- Right-hand edge of a cart's upper shelf. It links the rear post to a front upright that hangs from the hoop at the post's top, above the shelf, and never reaches the floor.
- Datum: the rear post's axis at 744 mm above the floor. Both uprights are vertical, 25 mm in diameter, axes 381 mm apart.
- The shelf rises 5 degrees from the post to the front.
- Seven deck rods, 6.35 mm, arrive square from inboard, on the line that rises from the datum. Measured along it, the first is at 25.4 mm, the rest follow at 50.8 mm pitch. Each rod may go 6 mm past the side's inboard face.
- Load: half a shelf, 100 N, centred 155 mm in front of the post.
- Cleanroom air, isopropanol and water.
- One per cart, 300 a year.

The edge is straight between two uprights, so sawn tube is enough and nothing needs bending.

- 304 stainless, 25 x 1.5 mm. Even if this tube alone holds the overhang, 100 x 155 / 614 mm³ is 25 MPa. The diameter equals the uprights', which gives a full saddle at each end.
- The tube slopes and the uprights do not, so both copes are cut 5 degrees off square. Their axes are 382.5 mm apart along the tube. The blank is 370.5 mm long, 6 mm short of each axis, so the saddles have no feather edges.
- Seven 6.6 mm holes in the inboard wall set the rods' pitch. Each rod slides in up to 6 mm, and that depth takes up scatter in the frame's length. The holes also vent the tube while its ends are welded; the rods close them last.

The part in CadQuery (millimetres):

```python
"""Right side tube."""

from math import cos, radians
import cadquery as cq

DEPTH = 406
TUBE = 25
WALL = 1.5
Y = (DEPTH - TUBE) / 2
EAR = 6  # a coped tube ends this far from the axis of the tube that it sits on
TILT = 5
DECK_PITCH = 50.8
DECK_RODS = 7
DECK_HOLE = 6.6
R = TUBE / 2
COS = cos(radians(TILT))
SIDE_LENGTH = 2 * Y / COS
DECK_Y = [-(i + 0.5) * DECK_PITCH for i in range(DECK_RODS)]
RIGHT = -1

hand = RIGHT

# copes, upright when the shelf tilts
cope = cq.Workplane("XY").circle(R).extrude(TUBE, both=True).rotate((0, 0, 0), (1, 0, 0), TILT)

deck_holes = (
    cq.Workplane("YZ", origin=(hand * R, 0, 0))
    .pushPoints([(y, 0) for y in DECK_Y])
    .circle(DECK_HOLE / 2)
    .extrude(-hand * 2 * WALL)
)

side = (
    cq.Workplane("XZ", origin=(0, -EAR, 0))
    .circle(R)
    .circle(R - WALL)
    .extrude(SIDE_LENGTH - 2 * EAR)
    .cut(cope)
    .cut(cope.translate((0, -SIDE_LENGTH, 0)))
    .cut(deck_holes)
)

result = side
```
